A lid is wanted for the electronics on the back of a small mill's upright beam, 400 a year. It closes the front and both sides of a tray 75 mm wide and 128.3 mm long, whose end walls reach to 0.2 mm below the lid and have their corners there rounded to 1.5 mm. Four pillars with M3 threads carry it at (±31, ±51) from the tray's middle, 47.6 mm above the beam. The beam is 80 mm wide and nothing may stand out beyond it, apart from plugs and screw heads. A panel USB socket goes in the right side, centred 25 mm above the middle and 14.6 mm behind the lid's inner face, with two M3 screws 29 mm apart. Chips and fingers must stay out, and staff open it with a hand key.

With the sides on the lid, taking it off opens the board from three directions. The lid is one laser-cut sheet of 5052-H32 with two bends, black anodised.

The width decides the sheet. The tray takes 75 mm and needs 0.2 mm of play each side; with walls of 1.21 mm the cover is 77.8 mm wide and stays within the beam. The pillars carry it, so thin sheet is enough. The inside radius of the bends is 1.5 mm.

The sides are 47.1 mm deep and end 0.5 mm short of the beam, so the lid seats on its pillars and not on its edges. It covers the ends of the tray's walls over the full 128.3 mm.

A window of 13 x 12 mm and two 3.6 mm holes take the USB socket, whose body closes the window from inside. Four more 3.6 mm holes take the M3 screws into the pillars, with 0.6 mm of play for the bends' tolerance.

CAD program (CadQuery, mm):

```python
"""Controller cover. Front and sides of the case; z = 0 lies on the pillars, z points away from the beam and y up along it."""

import cadquery as cq


def mirrored(*points):
    """The points and their images in both axes."""
    return sorted({(sx * x, sy * y) for x, y in points for sx in (-1, 1) for sy in (-1, 1)})


JOIN_R = 2
SHEET_T = 2.66
CASE_W = 75
CASE_L = 123
CASE_GAP = 0.2
STANDOFF_L = 6
PILLAR_L = 40
BOARD_T = 1.6
BOARD_SCREWS = mirrored((31, 51))
CASE_H = STANDOFF_L + BOARD_T + PILLAR_L
COVER_T, COVER_R, COVER_HOLE, COVER_SKIRT = 1.21, 1.5, 3.6, CASE_H - 0.5
USB_AT, USB_WINDOW, USB_SCREWS = (25, 33), (13, 12), 29  # panel socket in the cover's side, for a USB 2.0 B plug


def bent_block(width, top, radius):
    """A block from the skirt's edge up to that height, with its long top edges rounded."""
    return (
        cq.Workplane("XY", origin=(0, 0, -COVER_SKIRT))
        .box(width, CASE_L + 2 * SHEET_T, COVER_SKIRT + top, centered=(True, True, False))
        .edges("|Y and >Z")
        .fillet(radius)
    )


side, t = CASE_W / 2 + CASE_GAP, COVER_T
part = (
    bent_block(2 * (side + t), t, COVER_R + t)
    .cut(bent_block(2 * side, 0, COVER_R))
    .edges("|X and <Z")
    .fillet(JOIN_R)
)

usb = cq.Workplane("YZ", origin=(side, USB_AT[0], USB_AT[1] - CASE_H))
window = usb.rect(*USB_WINDOW).extrude(t).edges("|X").fillet(1)
screws = usb.rarray(USB_SCREWS, 1, 2, 1).circle(COVER_HOLE / 2).extrude(t)
part = part.cut(window).cut(screws)

result = (
    part.copyWorkplane(cq.Workplane("XY", origin=(0, 0, t)))
    .pushPoints(BOARD_SCREWS)
    .hole(COVER_HOLE, t)
)
```
